Design the plate that a small roller pump is built on. Staff take its cover off with a thumb, without tools. Datum: rotor axis, z from the mounting face, y up, mm.

- Mounting face: 16 mm spigot, 3 high, on the axis; 3.5 mm screws at (±26.5, 20); countersunk M3 motor screws on a 28 mm circle at 45 degrees; a 7.1 mm grommet head at (31.5, 13).
- Cover: 67 x 86, R20, centred on (0, -8.5), walls 2.2, top at z 41.5. Its top has a window whose upper edge lies at y -26.7. Inside each side wall a cross rib has its upper face at y -32.3.
- Two tube fittings at x ±17, z 25: flanges 12 x 12 x 2 at y -40, 10 mm round below, 5.2 above. Their nuts are tightened by hand.
- A bearing fork's foot, 16.6 x 2.5, centred on (0, -22.8), is pressed in 8 deep.

The tube pushes the cover upward (+y) with roughly 60 N. 4,000 a year, in splashes.

The latch has to spring for years, so the base is moulded in acetal.

Its arm is 38.6 mm long, 8.3 wide and 3.5 thick. The barb laps the window's edge by 1.5 mm, so releasing it takes 2800 x 8.3 x 3.5³ x 1.5 / (4 x 38.6³) = 6.5 N, an easy push for a thumb. An opening in the plate below the barb lets the mould's steel through to form its back.

The latch shouldn't carry the 60 N. Two side guides end at y -32.3, where the cover's cross ribs bear up against them. Their ends are ramped, and the plate's lip leans 15 degrees, so that the cover finds its place.

Each saddle has a 12.5 x 2.6 mm pocket for a square flange. It stops the fitting from turning with its nut and from creeping with the tube. Two channels, 0.08 mm tighter than the fork's foot, grip it. The plate is 3 mm thick, level with the spigot.

CAD program (FreeCAD, mm):

```python
"""Pump base."""

import FreeCAD as App
import Part
from FreeCAD import Vector
from math import cos, radians, sin, tan

RIB_DRAFT = 0.6
SEAT_X = 40.5
SEAT_H = 10
SEAT_SCREW_X, SEAT_SCREW_Y = 26.5, -5
GROMMET_X = 31.5
GROMMET_Y = -12
PUMP_AT = (-SEAT_X, -25, SEAT_H)
PUMP_W, PUMP_L, PUMP_R, PUMP_Y, PUMP_BASE_T, PUMP_TOP, PUMP_WALL = 67, 86, 20, -8.5, 3, 41.5, 2.2
TUBE_R = 17
TUBE_Z = 25
CROSS_Y, CROSS_T = -33.5, 2.4  # the cover's cross ribs
STOP_Y, STOP_LEAD, GUIDE_END, LIP_TAPER = CROSS_Y + CROSS_T / 2, 3, -13, 15  # the base's guides and lip, which lead the cover home
MOTOR_PCD = 28
SPIGOT_D = 16
FORK_Y = -24.4
FORK_LEG = 3.2
FOOT_W, FOOT_T, FOOT_L, FOOT_GRIP = 16.6, 2.5, 8, 0.08  # the fork's foot is pressed into the base
LATCH_Y = -27
LATCH_W = 8.3
LATCH_T = 3.5
LATCH_BARB = 1.8
FLANGE_Y = -40
FLANGE_W = 12
FLANGE_T = 2
FITTING_D = 10
GATE_ROOM, GATE_W = 0.75, 2.4  # beside the gate on the flange's edge


def lean(height, angle):
    return abs(height) * tan(radians(angle))


def polar(r, angle):
    return r * cos(radians(angle)), r * sin(radians(angle))


def outline(w, h, r, z, at):
    """The wire of a rectangle with corners r, centred on at."""
    corners = [(1, 1), (-1, 1), (-1, -1), (1, -1)]
    points = [Vector(at[0] + i * (w / 2 - r), at[1] + j * (h / 2 - r), z) for i, j in corners]
    if not r:
        return Part.makePolygon(points + points[:1])
    arcs = [
        Part.ArcOfCircle(Part.Circle(p, Vector(0, 0, 1), r), radians(90 * i), radians(90 * i + 90))
        for i, p in enumerate(points)
    ]
    edges = []
    for arc, following in zip(arcs, arcs[1:] + arcs[:1]):
        edges.append(arc.toShape())
        edges.append(Part.LineSegment(arc.EndPoint, following.StartPoint).toShape())
    return Part.Wire(edges)


def block(w, h, r, z0, z1, at=(0, 0), draft=RIB_DRAFT):
    """A rectangle with corners r, w x h at z0, that narrows toward z1."""
    foot = outline(w, h, r, z0, at)
    if not draft:
        return Part.Face(foot).extrude(Vector(0, 0, z1 - z0))
    inset = lean(z1 - z0, draft)
    end = outline(w - 2 * inset, h - 2 * inset, r - inset if r else 0, z1, at)
    return Part.makeLoft([foot, end], True, True)


def hole(d, z0, z1, places=((0, 0),)):
    return Part.makeCompound([Part.makeCylinder(d / 2, z1 - z0, Vector(x, y, z0)) for x, y in places])


def prism(points, reach):
    """A prism from (y, z) corners that reaches as far to either side of x = 0."""
    corners = [Vector(-reach, y, z) for y, z in points]
    return Part.Face(Part.makePolygon(corners + corners[:1])).extrude(Vector(2 * reach, 0, 0))


def blade(points, width):
    """A fin that stands on z = 0, from (y, z) corners, with drafted sides."""
    return prism(points, width).common(block(width, 20, 0, 0, max(z for _, z in points)))


def hook(width, thick, height, barb):
    """A snap arm that stands on z = 0, its barb toward +y, with a 30 degree lead-in; the barb's back is square."""
    land, slope = height + 0.4, lean(height, RIB_DRAFT)
    top = land + barb / tan(radians(30))
    return blade([(-thick - slope, 0), (-slope, 0), (0, height), (barb, height), (barb, land), (0, top), (-thick + 0.1, top)], width)


def hook_gap(width, height, depth):
    """The room for the steel that passes through the base to form a barb's back."""
    slope = lean(height, RIB_DRAFT)
    points = [(-slope, -depth), (2.6 + lean(height, 2.5), -depth), (2.6, height), (0, height), (-slope, 0)]
    return prism(points, width / 2 + 0.2)


MOTOR_SCREWS = [polar(MOTOR_PCD / 2, a) for a in (45, 135, 225, 315)]
PORTS = (-TUBE_R, TUBE_R)
LATCH = ((0, LATCH_Y, PUMP_BASE_T), LATCH_W, PUMP_TOP - PUMP_BASE_T + 0.1)
FOOT_AT = (0, FORK_Y + FORK_LEG / 2)


def pump_block(inset, z0, z1, draft=0):
    return block(PUMP_W - 2 * inset, PUMP_L - 2 * inset, PUMP_R - inset, z0, z1, (0, PUMP_Y), draft)


def fitting_notch(x, width, y0, y1):
    """A round-ended slot on a tube's axis, open toward +z."""
    top_left = Vector(x - width / 2 - 0.5, y0, 2 * TUBE_Z)
    left = Vector(x - width / 2, y0, TUBE_Z)
    bottom = Vector(x, y0, TUBE_Z - width / 2)
    right = Vector(x + width / 2, y0, TUBE_Z)
    top_right = Vector(x + width / 2 + 0.5, y0, 2 * TUBE_Z)
    wire = Part.Wire([
        Part.LineSegment(top_left, left).toShape(),
        Part.Arc(left, bottom, right).toShape(),
        Part.LineSegment(right, top_right).toShape(),
        Part.LineSegment(top_right, top_left).toShape(),
    ])
    return Part.Face(wire).extrude(Vector(0, y1 - y0, 0))


t = PUMP_BASE_T
screws = [(x, SEAT_SCREW_Y - PUMP_AT[1]) for x in (-SEAT_SCREW_X, SEAT_SCREW_X)]
place, width, height = LATCH

# Two guides centre the cover; their lower ends draw it down by its cross ribs, and hold it under the latch against the tube's push
guides = []
for side in (-1, 1):
    guide = blade([(-2.7, 0), (0, 0), (-0.1, 7), (-1.6, 15), (-2.5, 15)], GUIDE_END - STOP_Y)
    guides.append(
        guide.rotated(Vector(0, 0, 0), Vector(0, 0, 1), -90 * side)
        .translated(Vector(side * (PUMP_W / 2 - PUMP_WALL - 0.2), (STOP_Y + GUIDE_END) / 2, t))
    )
lead = prism([(0, 7), (STOP_LEAD, 15), (0, 15)], PUMP_W).translated(Vector(0, STOP_Y, t))
guides = Part.makeCompound(guides).cut(lead).common(pump_block(PUMP_WALL + 0.2, t, PUMP_TOP))

base = (
    pump_block(0, 0, t)
    .fuse(pump_block(PUMP_WALL + 0.2, t, t + 2, LIP_TAPER))
    .cut(pump_block(PUMP_WALL + 1.6, t, t + 2))
    .cut(hole(9, t, t + 2, screws))
    .fuse(guides)
)

# Saddles hold the fittings' flanges by their lower corners, and are wider at the gate's level
for x in PORTS:
    at = (x, FLANGE_Y)
    base = (
        base.fuse(block(FLANGE_W + 4, FLANGE_T + 4.4, 2, t, TUBE_Z + 2, at))
        .cut(block(FLANGE_W + 0.5, FLANGE_T + 0.6, 0, TUBE_Z + 2, TUBE_Z - 7, at))
        .cut(block(FLANGE_W + 2 * GATE_ROOM, FLANGE_T + 0.6, 0, TUBE_Z + 2, TUBE_Z - GATE_W - 0.6, at))
        .cut(block(FLANGE_W + 0.5, FLANGE_T + 0.9, 0, 0, TUBE_Z - 9, at))
        .cut(fitting_notch(x, FITTING_D + 0.2, FLANGE_Y - 4, FLANGE_Y))
        .cut(fitting_notch(x, 5.6, FLANGE_Y, FLANGE_Y + 4))
    )

base = (
    base.fuse(hook(width, LATCH_T, height, LATCH_BARB).translated(Vector(*place)))
    .cut(hook_gap(width, height, t).translated(Vector(*place)))
    .cut(hole(3.9, 0, t, screws))
    .cut(hole(7.6, 0, t + 2, [(GROMMET_X, GROMMET_Y - PUMP_AT[1])]))
)

# Holes for the spigot and the motor's screws, and two channels that grip the fork's foot
base = base.cut(hole(SPIGOT_D + 0.2, 0, t)).cut(hole(3.4, 0, t, MOTOR_SCREWS))
sink = 6.9 / 2
for x, y in MOTOR_SCREWS:
    base = base.cut(Part.makeCone(0, sink, sink, Vector(x, y, t - sink)))
for x in (-7.8, 7.8):
    base = base.fuse(block(5, FOOT_T + 3.8, 0, t, t + FOOT_L, (x, FOOT_AT[1])))
base = base.cut(block(FOOT_W - FOOT_GRIP, FOOT_T - FOOT_GRIP, 0, t + FOOT_L, t, FOOT_AT, 0))

result = base.removeSplitter()
Part.show(result)
```
